A quadcopter frame needs a deck that lies on its four arms, holds them down and carries the electronics. Positions are in mm from the centre of the board stack, x toward the tail.

- Six M3 screws come from below at (0, ±19) and (±15.25, ±15.25) and need a thread here. The last four go on upward as studs for the boards and must stay put when the boards come off.
- Posts, 5 across, stand on top at (-28, ±13.5), (25, ±13.5) and (86, ±12.75), each on an M3 screw from below. The first four screws also locate the arms.
- A second board is centred at x = 49.5, on a 30.5 square (M3) or a 20 square (M2). The 20 square is also needed at the stack.
- At full thrust an arm presses up on the plate's edge with about 73 N.
- It must be light, cheap and safe beside solder joints. Yearly need: 500.

Solder joints sit just above this deck, so a plate that doesn't conduct is the safe choice. Phenolic laminate is also light and cheap. It is routed, with the plate turned over once to break the edges and hole mouths of both faces.

A thread cut straight into 2.5 mm of laminate would be weak. The six threads are therefore steel press nuts, in 4.25 mm seats. Their flanges lie on top, so the screws from below pull them tighter into the plate. The outer pair keeps 3.2 mm of laminate between seat and edge.

The four holes that locate the arms are 3.1 mm; the M3 holes for the rear posts and the second board are 3.2 mm. The plate reaches out in four horns over the arm roots, which shortens the free length of the arms. Between the second board's front and rear screws it narrows to 27 mm. A central eye and several slots lighten it.

CAD program (FreeCAD, mm):

```python
"""Middle plate."""

import math

import FreeCAD as App
import Part
from FreeCAD import Vector

M3_CLEAR = 3.2
M2_CLEAR = 2.2
M3_CLOSE = 3.1  # for the screws that locate the arms
NUT_SEAT = 4.25  # the catalogue's hole for a KF2-M3 broaching nut
EDGE_BREAK = 0.3
LEAD_IN = 0.3  # at the mouths of screw holes and seats
MIDDLE_T = 2.5
STACK, SMALL_STACK = 30.5, 20.0  # standard 30.5 x 30.5 (M3) and 20 x 20 (M2) board patterns
VTX_X = 49.5  # the video transmitter's bay has both patterns too
FRONT_POST, MIDDLE_POST, REAR_POST = (-28.0, 13.5), (25.0, 13.5), (86.0, 12.75)
SEAM_SCREW = (0.0, 19.0)  # lies half in each of two arm roots, and keys them together
STACK_SCREWS = [(-STACK / 2, STACK / 2), (STACK / 2, STACK / 2)]
ARCH_Y, FRONT_ARCH_R, REAR_ARCH_R = 24.3, 19.0, 23.0
HORNS = [(-14.3, 29.0, 2), (-7.5, ARCH_Y, FRONT_ARCH_R), (8.0, ARCH_Y, REAR_ARCH_R), (16.0, 29.0, 2)]
MIDDLE_HALF = [(-31.0, 4.0, 3), (-35.0, 8.0, 3), (-35.0, 13.8, 4), *HORNS, (28.7, 20.0, 5), (41.0, 18.3, 3), (44.5, 14.5, 2),
               (57.0, 13.5, 1.5), (61.3, 19.2, 2), (66.5, 18.5, 3), (69.5, 16.4, 4), (82.0, 14.6, 3), (86.5, 16.9, 3.5),
               (90.0, 14.0, 3), (90.0, 9.0, 2.5), (85.5, 7.5, 3), (82.3, 2.0, 4)]
MIDDLE_EYE = [(-10.5, 5.0, 2), (-6.3, 8.5, 2), (-5.3, 12.3, 1.5), (5.3, 12.3, 1.5), (6.3, 8.5, 2), (10.5, 5.0, 2)]
CROSS_SLOT_X, CROSS_SLOT = 22.7, (5.5, 15.0, 1.5)
VTX_SLOT_AT, VTX_SLOT, VTX_SLOT_ANGLE = (43.7, 6.8), (9.0, 3.0), 43
TAIL_SLOT_AT, TAIL_SLOT = (72.3, 5.3), (14.6, 6.2)
UP = Vector(0, 0, MIDDLE_T)


def both_sides(places):
    """Each place and its mirror image in y, the left one first."""
    return [(x, side * y) for x, y in places for side in (-1, 1)]


def whole(half):
    """A symmetric outline from the corners of its half at +y."""
    return half + [(x, -y, r) for x, y, r in reversed(half)]


def outline(corners):
    """A face from corners (x, y, radius), which may run either way round."""
    points = [Vector(x, y, 0) for x, y, r in corners]
    arcs = []
    for i, corner in enumerate(corners):
        point, radius = points[i], corner[2]
        back = (points[i - 1] - point).normalize()
        ahead = (points[(i + 1) % len(points)] - point).normalize()
        half_angle = back.getAngle(ahead) / 2
        reach = radius / math.tan(half_angle)
        middle = (back + ahead).normalize() * (radius / math.sin(half_angle) - radius)
        arcs.append((point + back * reach, point + middle, point + ahead * reach))
    edges = []
    for arc, following in zip(arcs, arcs[1:] + arcs[:1]):
        edges.append(Part.Arc(*arc).toShape())
        edges.append(Part.LineSegment(arc[2], following[0]).toShape())
    return Part.Face(Part.Wire(edges))


def slot(at, length, width, angle=0):
    """A face with round ends, centred on a place."""
    x, y = (length - width) / 2, width / 2
    a, b, c, d = Vector(-x, -y, 0), Vector(x, -y, 0), Vector(x, y, 0), Vector(-x, y, 0)
    face = Part.Face(Part.Wire([
        Part.LineSegment(a, b).toShape(),
        Part.Arc(b, Vector(length / 2, 0, 0), c).toShape(),
        Part.LineSegment(c, d).toShape(),
        Part.Arc(d, Vector(-length / 2, 0, 0), a).toShape(),
    ]))
    face.rotate(Vector(0, 0, 0), Vector(0, 0, 1), angle)
    face.translate(Vector(at[0], at[1], 0))
    return face


def holes(places, diameter):
    """Cylinders through the plate."""
    return [Part.makeCylinder(diameter / 2, MIDDLE_T + 2, Vector(x, y, -1)) for x, y in places]


def square(x, spacing):
    """The four places of a board pattern centred at x."""
    return both_sides([(x - spacing / 2, spacing / 2), (x + spacing / 2, spacing / 2)])


part = outline(whole(MIDDLE_HALF)).extrude(UP)
part = part.makeChamfer(EDGE_BREAK, [e for e in part.Edges if e.BoundBox.ZLength < 0.01])

slots = [slot(TAIL_SLOT_AT, *TAIL_SLOT).extrude(UP), slot(VTX_SLOT_AT, *VTX_SLOT, VTX_SLOT_ANGLE).extrude(UP)]
slots += [s.mirror(Vector(0, 0, 0), Vector(0, 1, 0)) for s in slots]
eye = outline(whole(MIDDLE_EYE)).extrude(UP)
width, height, radius = CROSS_SLOT
cross_slot = outline(whole([(CROSS_SLOT_X - width / 2, height / 2, radius),
                            (CROSS_SLOT_X + width / 2, height / 2, radius)])).extrude(UP)
part = part.cut([*slots, eye, cross_slot])

part = part.cut(
    holes(both_sides([SEAM_SCREW, *STACK_SCREWS]), NUT_SEAT)
    + holes(both_sides([FRONT_POST, MIDDLE_POST]), M3_CLOSE)
    + holes(both_sides([REAR_POST]), M3_CLEAR)
    + holes(square(VTX_X, STACK), M3_CLEAR)
    + holes(square(0, SMALL_STACK) + square(VTX_X, SMALL_STACK), M2_CLEAR)
)
# full circles occur only at the mouths of the round holes
part = part.makeChamfer(LEAD_IN, [e for e in part.Edges if len(e.Vertexes) == 1])

result = part
Part.show(result)
```
